- A servo's angle sensor is turned by a flatted plastic shaft in a steel socket. This part must keep flat on flat, so that the reading has no slack.
- Shaft: 1.5 mm round, its flat 0.35 mm from the axis. It enters 4.3 mm from the socket's mouth.
- Socket: 6.25 mm deep, with a matching flat. Opposite the flat is a keyway 1.1 mm wide, its floor 1.0 mm from the axis. That leaves 0.25 mm behind the shaft.
- Torque to turn the sensor: 0.3 N mm. The flats must hold at least twice that, with the fit varying by ±0.05 mm.
- It must stay in the socket when the shaft is withdrawn.
- 30,000 a year, dry, no later adjustment.

Only 0.25 mm is free behind the shaft, so this is a bowed leaf: 0.12 mm strip, 1.0 mm wide, spanning 5.2 mm along the keyway. It is stamped and formed from hard 301 strip, which needs no heat treatment.

The crown is flattened by 0.2 mm when fitted. As a beam on two ends it pushes with 48 E I × 0.2 / 5.2³ = 1.9 N, or 1.4 to 2.4 N over the ±0.05 mm. The shaft's flat is 0.66 mm to each side of centre, so the flats part at no less than 1.4 × 0.66 = 0.9 N mm, three times the sensor's torque. Bending stress peaks near 1290 MPa, which calls for extra-hard strip, of at least 1700 MPa tensile strength.

Above the shaft's end the strip turns over in a hook. It springs out against the socket's flat, 0.04 mm oversize, and holds the leaf in place.

The model, in FreeCAD:

```python
"""Drive spring. The leaf is drawn as fitted, 0.2 mm flatter than it is bent; the hook is drawn as bent, 0.04 mm oversize. The foot is at z = 0, which lies 0.3 mm inside the socket's mouth, and z runs inward. The crown presses the potentiometer's shaft; the hook springs out against the socket's flat, and keeps it in"""

from math import atan2, cos, degrees, radians, sin
import FreeCAD as App
import Part
from FreeCAD import Vector

POT_SHAFT_D = 1.5
POT_FLAT = 1.1
POT_FLAT_Y = POT_SHAFT_D / 2 - POT_FLAT
KEYWAY_Y = 1.0
SPRING_T = 0.12
SPRING_W = 1.0
SPRING_SPAN = 5.2
SPRING_CROWN_R = 3
SPRING_HOOK_L = 0.8
SPRING_HOOK_GRIP = 0.04
SPRING_HOOK_R = (KEYWAY_Y - POT_FLAT_Y + SPRING_HOOK_GRIP) / 2 - SPRING_T
SPRING_RISE = KEYWAY_Y - POT_SHAFT_D / 2 - SPRING_T
SPRING_SLOPE = degrees(atan2(SPRING_RISE, SPRING_SPAN / 2))
SPRING_LEG = SPRING_SPAN / 2 - SPRING_CROWN_R * sin(radians(SPRING_SLOPE))


def polar(start, length, angle):
    """The point at a length and angle from start, in the YZ plane"""
    return start + Vector(0, length * cos(radians(angle)), length * sin(radians(angle)))


foot = Vector(-SPRING_W / 2, KEYWAY_Y, 0)
lower_end = polar(foot, SPRING_LEG, 90 + SPRING_SLOPE)
crown_centre = polar(lower_end, SPRING_CROWN_R, SPRING_SLOPE)
upper_start = polar(crown_centre, SPRING_CROWN_R, 180 - SPRING_SLOPE)
upper_end = polar(upper_start, SPRING_LEG, 90 - SPRING_SLOPE)
hook_centre = polar(upper_end, SPRING_HOOK_R + SPRING_T, 180 - SPRING_SLOPE)


def leaf_side(start, crown_r, hook_r):
    """The edges of one side of the leaf, from the foot to the hook's tip"""
    crown = [polar(crown_centre, crown_r, a) for a in (180 + SPRING_SLOPE, 180, 180 - SPRING_SLOPE)]
    hook = [polar(hook_centre, hook_r, a) for a in (-SPRING_SLOPE, 90 - SPRING_SLOPE / 2, 180)]
    tip = polar(hook[2], SPRING_HOOK_L, -90)
    edges = [
        Part.LineSegment(start, crown[0]).toShape(),
        Part.Arc(*crown).toShape(),
        Part.LineSegment(crown[2], hook[0]).toShape(),
        Part.Arc(*hook).toShape(),
        Part.LineSegment(hook[2], tip).toShape(),
    ]
    return edges, tip


inner_foot = polar(foot, SPRING_T, 180 + SPRING_SLOPE)
outer, outer_tip = leaf_side(foot, SPRING_CROWN_R, SPRING_HOOK_R + SPRING_T)
inner, inner_tip = leaf_side(inner_foot, SPRING_CROWN_R + SPRING_T, SPRING_HOOK_R)
tip_end = Part.LineSegment(outer_tip, inner_tip).toShape()
foot_end = Part.LineSegment(inner_foot, foot).toShape()
profile = Part.Wire(outer + [tip_end] + inner[::-1] + [foot_end])
spring = Part.Face(profile).extrude(Vector(SPRING_W, 0, 0))

result = spring
Part.show(result)
```
